- Mounts an encoder's glass code disc on the tail of a servo motor's shaft, up to 5000 rpm.
- Heights are from the encoder's mounting face, on the shaft axis.
- Shaft tail: taper 1:10, 9.0 across at height 1, ending at 8.5, with an M4 thread in its end.
- An M4x10 socket screw, head 7 x 4, draws the hub on. A board lies across at 18.
- Disc: 30 across, bore 12.1, 1.1 thick, underside at 14.25. It is centred under a camera to 0.01 and glued.
- Detectors hang down to 17.1, from a radius of 9.8 outward.
- The hub passes a hole of 15 in the encoder's floor, heights 0 to 2.
- It must come off for service without any pull on the glass.
- One per motor, 20,000 a year.

The camera centres the disc, but the glass lies only as square to the shaft as the flange's upper face runs to the taper. So face and taper are turned in one chucking, from free-cutting stainless bar that won't shed rust on the track. The taper has no play, and one central screw draws it tight.

The body is 13 across, 1 clear of the floor's hole all round. Above it a flange of 18 supports the glass at 14.25. A seat of 12 leaves the disc 0.1 of play, which the camera needs for centring.

The screw's head sits in a counterbore of 8 at height 13. Its top is then at 17, 1 below the board. Between counterbore and taper runs an M5 thread, 4 long. The M4 screw passes freely through it, and with that removed, an M5 screw pushes on the shaft's end and forces the hub off. The taper is bored 0.5 deeper than the shaft reaches, so the hub seats on the cone and not on the end.

The model, in CadQuery:

```python
"""Code hub."""

import cadquery as cq

M5 = 5
BASE_H = 18
TAPER_D = 9
TAPER_AT = 1
TAPER_L = 7.5
TAPER_SLOPE = 1 / 20
DETECTOR_T = 0.9
DETECTOR_GAP = 1.75
CODE_DISC_T = 1.1
CODE_DISC_AT = BASE_H - DETECTOR_T - DETECTOR_GAP - CODE_DISC_T
CODE_HUB_D, CODE_SEAT_D, CODE_FLANGE_D, CODE_FLANGE_T, CODE_HUB_TOP = 13, 12, 18, 1.5, 15.6
CENTRE_SINK_D, CENTRE_SCREW_AT = 8, 13
SHAFT_LEAD_IN = 0.3


def code_hub_bore():
    """Taper, forcing thread and the screw's counterbore as (radius, height), from the mouth. An M5 screw pushes the hub off."""
    depth = TAPER_L + 0.5
    return [(TAPER_D / 2 + SHAFT_LEAD_IN, TAPER_AT), (TAPER_D / 2 - TAPER_SLOPE * SHAFT_LEAD_IN, TAPER_AT + SHAFT_LEAD_IN),
            (TAPER_D / 2 - TAPER_SLOPE * depth, TAPER_AT + depth), (M5 / 2, TAPER_AT + depth), (M5 / 2, CENTRE_SCREW_AT),
            (CENTRE_SINK_D / 2, CENTRE_SCREW_AT), (CENTRE_SINK_D / 2, CODE_HUB_TOP)]


hub, seat, flange, under = CODE_HUB_D / 2, CODE_SEAT_D / 2, CODE_FLANGE_D / 2, CODE_DISC_AT - CODE_FLANGE_T

result = (
    cq.Workplane("XZ")
    .polyline([*code_hub_bore(), (seat - SHAFT_LEAD_IN, CODE_HUB_TOP), (seat, CODE_HUB_TOP - SHAFT_LEAD_IN), (seat, CODE_DISC_AT),
               (flange, CODE_DISC_AT), (flange, under), (hub, under), (hub, TAPER_AT)])
    .close()
    .revolve(360, (0, 0, 0), (0, 1, 0))
)
```
